- Closes the left flank of a drone's frame between two plates, and holds the rear end of a side rail.
- Datum: frame's centre line, x outward, nose toward -y, z from mid-height. The plates' inner faces lie at z = ±12, their outer faces at ±13.
- The hull's outer face is x = 56. A spar's outer face is x = 53.5, with M2 screws at (y, z) = (-141, 4), (-140, -9), (-95, -5), (-8, 0).
- At (50.5, 51.5) a 2.9 mm tapping screw comes from below, and the canopy's M3 screw from above. The canopy comes off often.
- Rail: tube 16 x 15, 7 g, axis at x = 84, z = 36, rear end at y = 49, bonded.
- Two 4.2 mm leads and a thin one cross at y = -47, over a 14.2 mm width, down to z = 3.9. They must lift out upward, clear of the spar's 0.8 mm web.
- The wall ends at two arm sleeves, each 36 mm wide and reaching from z = -15 to 17.2. The front arm's axis leaves the centre line at y = -169, swept 19° forward, and its sleeve begins 35 mm along it; the rear arm's leaves at y = 45, swept 40° back, and its sleeve begins at 48 mm.
- No flight loads. Outdoors, in light rain. 60 a year, no moulds.

This is a cover with three jobs on it, and no flight load. At 60 a year, sintered PA12 makes wall, post and rail holder in one piece without a mould.

The wall is 1.2 mm thick and follows the hull from z = -13 to 13, so it hides both plates' edges. Pads 5 mm across bridge the 1.3 mm between wall and spar at the four M2 screws, so tightening them does not pull the wall in. An 8 mm post stands between the plates. It is bored 2.3 mm for the tapping screw, and 4 mm at the top for a threaded insert, because the canopy's screw is undone often.

The leads cross in a notch 17 mm wide, open above, with its floor at z = 3. Its lining runs 1 mm past the spar's web, so they never touch that edge. The rail slides on a hollow 14.6 mm spigot, 10 mm long, which leaves 0.2 mm all round for adhesive.

The model, in build123d:

```python
"""Left panel."""

from build123d import *

WALL = 1.2
GAP = 0.2  # between printed faces
BOND = 2 * GAP  # on the diameter of a bonded socket
INSERT_D = 4
INSERT_L = 5
SMALL_CLEAR = 2.4
SMALL_BOSS = 5
LARGE_PILOT, LARGE_BOSS = 2.3, 8  # for 2.9 tapping screws
FRONT_ARM, REAR_ARM = (-169, 19, 306), (45, 40, 319)  # y where the axis meets the middle, sweep, reach
CLAMP_H = 12
SLEEVE_X = (-271, -220)
SLEEVE_Z = (-15, 17.2)
SLEEVE_W = 36
PLATE_T = 1
BELLY, DECK = -CLAMP_H - PLATE_T, CLAMP_H + PLATE_T  # the plates' outer faces
CANOPY = [(DECK, -197, 31, -165, 56, 61, 26, 96, 3), (26, -193, 29, -161, 54, 58, 25, 93, 6), (39, -183, 27, -150, 48, 47, 23, 81, 10),
          (52, -169, 26, -138, 41, 20, 20, 52, 14), (60, -154, 23, -128, 32, -20, 14, 6, 16)]
NOSE_Y, HULL_W, TAIL_W, TAIL_Y = [CANOPY[0][k] for k in (1, 4, 6, 7)]
SKIRT_W = 40
POST_X, CANOPY_POSTS, GEAR_PITCH = 50.5, (-132, 51.5), 68
SPAR_T = 6
SPAR_WEB = 0.8
LEAD_NOTCH, PANEL_SCREW = (17, 3, 2.5), (-8, 0)  # width, floor and radius of the way for a pack's leads; y, z
CHEEK_HOLES = [(-141, 4), (-140, -9), (-95, -5)]  # y, z
RAIL_D, RAIL_WALL, RAIL_L, RAIL_X, RAIL_Y, RAIL_Z, RAIL_POST, SPIGOT = 16, 0.5, 200, 84, -151, 36, 5, 10
LEG_Y = -54
SOCKET_SCREWS = [(POST_X, s * GEAR_PITCH / 2) for s in (-1, 1)]
GEAR_POSTS = [LEG_Y + y for _, y in SOCKET_SCREWS]
POD_AT = (131, -47, 205)
TIPS = [Location((0, y, 0), (0, 0, angle)) * Pos(reach, 0, 0) for (y, _, reach), angle in
        ((FRONT_ARM, 180 + FRONT_ARM[1]), (FRONT_ARM, -FRONT_ARM[1]), (REAR_ARM, REAR_ARM[1]), (REAR_ARM, 180 - REAR_ARM[1]))]


def both(points):
    """The points, and their mirror images across the middle."""
    return [(s * x, y) for s in (1, -1) for x, y in points]


def closed(half):
    """The outline of which this is the +x half."""
    return half + [(-x, y) for x, y in reversed(half)]


def outline(points, radius=0, inset=0, plane=Plane.XY):
    """A polygon, drawn in by inset, with rounded corners."""
    with BuildSketch(plane) as s:
        Polygon(*points, align=None)
        if inset:
            offset(amount=-inset, kind=Kind.INTERSECTION)
        if radius:
            fillet(s.vertices(), radius)
    return s.sketch


def discs(centres, d, plane=Plane.XY):
    with BuildSketch(plane) as s:
        with Locations(*centres):
            Circle(d / 2)
    return s.sketch


def panes(windows, radius, plane=Plane.XY):
    """Rectangles (x, y, width, length) with rounded corners."""
    with BuildSketch(plane) as s:
        for x, y, width, length in windows:
            with Locations((x, y)):
                RectangleRounded(width, length, radius) if radius else Rectangle(width, length)
    return s.sketch


def level(z):
    return Plane.XY.offset(z)


def turned(points, place=Location()):
    """The solid that a profile of (radius, z) gives about the place's z axis."""
    with BuildPart() as p:
        revolve(outline(points, plane=Plane.XZ), Axis.Z)
    return p.part.moved(place)


def hull_plan(row, inset=0, z=None):
    height, nose, nose_w, shoulder, width, hip, tail_w, tail, radius = row
    return outline(closed([(nose_w, nose), (width, shoulder), (width, hip), (tail_w, tail)]), radius - inset, inset, level(height if z is None else z))


def sleeve_room():
    """What the four root sleeves take from canopy and side panels."""
    with BuildPart() as p:
        with Locations(*[tip * Pos(SLEEVE_X[0] - WALL, 0, SLEEVE_Z[1] + GAP) for tip in TIPS]):
            Box(80, SLEEVE_W + 2 * GAP, 50, align=(Align.MIN, Align.CENTER, Align.MAX))
    return p.part


END_POSTS, MID_POSTS, PANEL_POSTS = [both([(POST_X, y) for y in posts]) for posts in (CANOPY_POSTS, GEAR_POSTS, CANOPY_POSTS[1:])]
SPAR_HOLES = [*CHEEK_HOLES, PANEL_SCREW]


def rail_post(y, way, foot):
    """A post at y that closes the side rail's end; its spigot points along way."""
    plane = Plane.XZ.offset(-y)
    r = RAIL_D / 2 - RAIL_WALL - BOND / 2
    with BuildPart() as p:
        extrude(discs([(RAIL_X, RAIL_Z)], RAIL_D, plane), way * RAIL_POST)
        extrude(outline([(RAIL_X + 4, RAIL_Z - 4), (RAIL_X - 4, RAIL_Z + 4), *foot], plane=plane), RAIL_POST, dir=(0, -way, 0))
        add(turned([(r - 1.5, 0), (r, 0), (r, SPIGOT - 0.6), (r - 0.6, SPIGOT), (r - 1.5, SPIGOT)], Location((RAIL_X, y, RAIL_Z), (-90 * way, 0, 0))))
    return p.part


post, side, (width, floor, radius) = PANEL_POSTS[:1], Plane.YZ.offset(HULL_W), LEAD_NOTCH
spar = POST_X + SPAR_T / 2 - HULL_W
with BuildPart() as p:
    with BuildSketch(level(BELLY)):
        add(hull_plan(CANOPY[0], z=0))
        add(hull_plan(CANOPY[0], WALL, 0), mode=Mode.SUBTRACT)
        with Locations((SKIRT_W, 0)):
            Rectangle(100, 500, align=(Align.MIN, Align.CENTER), mode=Mode.INTERSECT)
    extrude(amount=DECK - BELLY)
    add(sleeve_room(), mode=Mode.SUBTRACT)
    # A post between the plates carries the rail's rear end, and four pads lie on the spar
    extrude(discs(post, LARGE_BOSS, level(-CLAMP_H)), 2 * CLAMP_H)
    extrude(panes([(HULL_W - 2.5, y, 4, LARGE_BOSS - 1) for _, y in post], 0, level(-CLAMP_H)), 2 * CLAMP_H)
    extrude(discs(post, LARGE_PILOT, level(-CLAMP_H)), 2 * CLAMP_H, mode=Mode.SUBTRACT)
    extrude(discs(post, INSERT_D, level(CLAMP_H)), -INSERT_L - 1, mode=Mode.SUBTRACT)
    extrude(discs(SPAR_HOLES, SMALL_BOSS, side), spar)
    extrude(discs(SPAR_HOLES, SMALL_CLEAR, side), spar, mode=Mode.SUBTRACT)
    # Notch for the pack's leads, open above so that they lift out with the power board; its lining keeps them off the spar's edge
    with BuildSketch(side):
        add(panes([(POD_AT[1], CLAMP_H, width + 2 * WALL, 2 * (CLAMP_H - floor + WALL))], radius + WALL))
        Rectangle(500, 2 * (CLAMP_H - GAP), mode=Mode.INTERSECT)
    extrude(amount=spar - SPAR_WEB - 1)
    extrude(panes([(POD_AT[1], DECK, width, 2 * (DECK - floor))], radius, side), -SPAR_T, mode=Mode.SUBTRACT)
    add(rail_post(RAIL_Y + RAIL_L, -1, [(HULL_W + 1, DECK), (HULL_W - 0.5, DECK), (HULL_W - 0.5, -4)]))

result = p.part
```
